The lower half of an exoskeleton's right thigh joins the knee to a sliding upper half. Ten a year. Heights are from the knee axis, depths outward from the link's middle plane, in mm.

- Knee shaft: a flange 48 across between depths 1 and 6, a 24 pilot through the link, and six M5 threads on a 38 circle.
- Knee fork: cheeks at depths ±7. Its block clears a 46.5 radius.
- Stop lug of the lower leg: 12.8 across, at 33.5 radius, reaching in to depth -2. It points down with the leg straight, and must stop after 120° rearward.
- Upper half: a tongue 39.9 wide and 70 long, its face at depth -2. Its M5 threads are 10 either side of the middle, in two rows 210 and 260 below the hip.
- Hip to knee: 340 to 450, in steps of 10.
- Torque: 72 N m either way.

Both ends need accurate pockets, so the link is milled from one 7075-T6 block, 12 mm thick, which leaves 1 mm to each fork cheek.

The knee end is a disc of 45 mm radius. A 24 mm bore centres the shaft, and six countersunk screws hold its flange in a recess. The stop lug runs in a curved slot 9 mm deep, closed at both ends. At 72 N m it pushes with 72/0.0335 = 2.1 kN. A second curved pocket lightens the disc, and four spare M4 threads lie in its rim.

Above, the link is a channel 50 mm wide. Its 40 mm groove guides the tongue's sides, so they share the torque with the screws. Seventeen rows of 5.5 mm holes, from 80 to 240 mm, give every 10 mm setting.

The walls and the 4 mm web have a modulus of about 3,100 mm³ across the holes, so 72 N m gives 23 MPa.

The model, in FreeCAD:

```python
"""Thigh link right."""

import math
import FreeCAD as App
import Part
from FreeCAD import Vector

KNEE_RANGE = (0, 120)
LINK_W, LINK_T, DISC_R = 50, 12, 45
EDGE, FACE = LINK_W / 2, LINK_T / 2
CHANNEL_W, WEB_Z, HOLE_PITCH, FIRST_ROW = 40, -2, 10, 80
THIGH_LINK = 250
STOP_R = 33.5
STOP_D = 12.8
STOP_PLAY = 0.6
RIM_HOLES = (156, 168, 180, 192)  # spare tapped holes in the knee disc's rim
LEAD_IN = 0.4
FLANGE_D, FLANGE_Z, FLANGE_CIRCLE, PILOT_D = 48, 1, 38, 24
CLEAR = {2.5: 2.9, 3: 3.4, 4: 4.5, 5: 5.5, 6: 6.6}
Z = Vector(0, 0, 1)


def polar(r, angle, z=0):
    return Vector(r * math.cos(math.radians(angle)), r * math.sin(math.radians(angle)), z)


def circle_of(d, count, z, first=0):
    return [polar(d / 2, first + 360 * k / count, z) for k in range(count)]


def holes(points, way, d, depth, sink=0):
    """Cutters for machined holes. sink: a 90 degree mouth of that diameter."""
    tools = [Part.makeCylinder(d / 2, depth, p, way) for p in points]
    if sink:
        tools += [Part.makeCone(sink / 2, d / 2, (sink - d) / 2, p, way) for p in points]
    return tools


def joint_disc(top):
    """The disc and neck in which the upper link of a hip or knee ends."""
    r = 3.2  # inside corners, rounded for the cutter
    x = EDGE + r
    y = math.sqrt((DISC_R + r) ** 2 - x ** 2)
    angle = math.degrees(math.atan2(y, x))

    rim = polar(DISC_R, angle, -FACE)
    middle = Vector(x, y, -FACE) + polar(r, 180 + angle / 2)
    side = Vector(EDGE, y, -FACE)
    corner = Vector(EDGE, top, -FACE)
    rim_2, middle_2, side_2, corner_2 = [Vector(-p.x, p.y, p.z) for p in (rim, middle, side, corner)]

    outline = Part.Wire([
        Part.Arc(rim_2, Vector(0, -DISC_R, -FACE), rim).toShape(),
        Part.Arc(rim, middle, side).toShape(),
        Part.LineSegment(side, corner).toShape(),
        Part.LineSegment(corner, corner_2).toShape(),
        Part.LineSegment(corner_2, side_2).toShape(),
        Part.Arc(side_2, middle_2, rim_2).toShape(),
    ])
    return Part.Face(outline)


def arc_slot(first, last, width, z, height):
    """A round-ended slot along the stop's circle, by its angles."""
    r, mid = width / 2, (first + last) / 2
    inner, outer = STOP_R - r, STOP_R + r
    outline = Part.Wire([
        Part.Arc(polar(outer, first, z), polar(outer, mid, z), polar(outer, last, z)).toShape(),
        Part.Arc(polar(outer, last, z), polar(STOP_R, last, z) + polar(r, last + 90), polar(inner, last, z)).toShape(),
        Part.Arc(polar(inner, last, z), polar(inner, mid, z), polar(inner, first, z)).toShape(),
        Part.Arc(polar(inner, first, z), polar(STOP_R, first, z) + polar(r, first - 90), polar(outer, first, z)).toShape(),
    ])
    return Part.Face(outline).extrude(Z * height)


def shaft_seat(part, travel, pocket):
    """The recess, pilot bore and screw holes for the joint shaft; the slot in which the stop lug has its travel, and a pocket, by their angles."""
    play = math.degrees(STOP_PLAY / STOP_R)
    for first, last in ((min(travel) + play, max(travel) - play), pocket):
        part = part.cut(arc_slot(first, last, STOP_D + 2 * STOP_PLAY, FACE - 9, 9))
    part = part.cut(Part.makeCylinder((FLANGE_D + 0.4) / 2, FACE - FLANGE_Z, Vector(0, 0, FLANGE_Z)))
    part = part.cut(holes([Vector(0, 0, FLANGE_Z)], -Z, PILOT_D, FLANGE_Z + FACE, sink=PILOT_D + 2 * LEAD_IN))
    return part.cut(holes(circle_of(FLANGE_CIRCLE, 6, -FACE), Z, CLEAR[5], FLANGE_Z + FACE, sink=11.2))


def channel(part, start, top):
    """The channel in which the upper half's tongue slides, and its rows of holes."""
    groove = Part.makeBox(CHANNEL_W, top + 20 - start, FACE - WEB_Z, Vector(-CHANNEL_W / 2, start, WEB_Z))
    groove = groove.makeFillet(6.5, [e for e in groove.Edges if e.BoundBox.ZLength > 1])
    part = part.cut(groove)
    points = [Vector(x * HOLE_PITCH, y, WEB_Z) for x in (-1, 0, 1) for y in range(FIRST_ROW, top - 9, HOLE_PITCH)]
    return part.cut(holes(points, -Z, CLEAR[5], FACE + WEB_Z))


def make_thigh_link_left():
    part = joint_disc(THIGH_LINK).extrude(Z * LINK_T)
    part = channel(part, DISC_R + 4, THIGH_LINK)
    part = shaft_seat(part, [270 + a for a in KNEE_RANGE], (128, 238))
    for angle in RIM_HOLES:
        part = part.cut(holes([polar(DISC_R, angle)], polar(-1, angle), 4, 5.5))
    return part.removeSplitter()


shape = make_thigh_link_left()

result = shape.mirror(Vector(0, 0, 0), Vector(1, 0, 0))
Part.show(result)
```
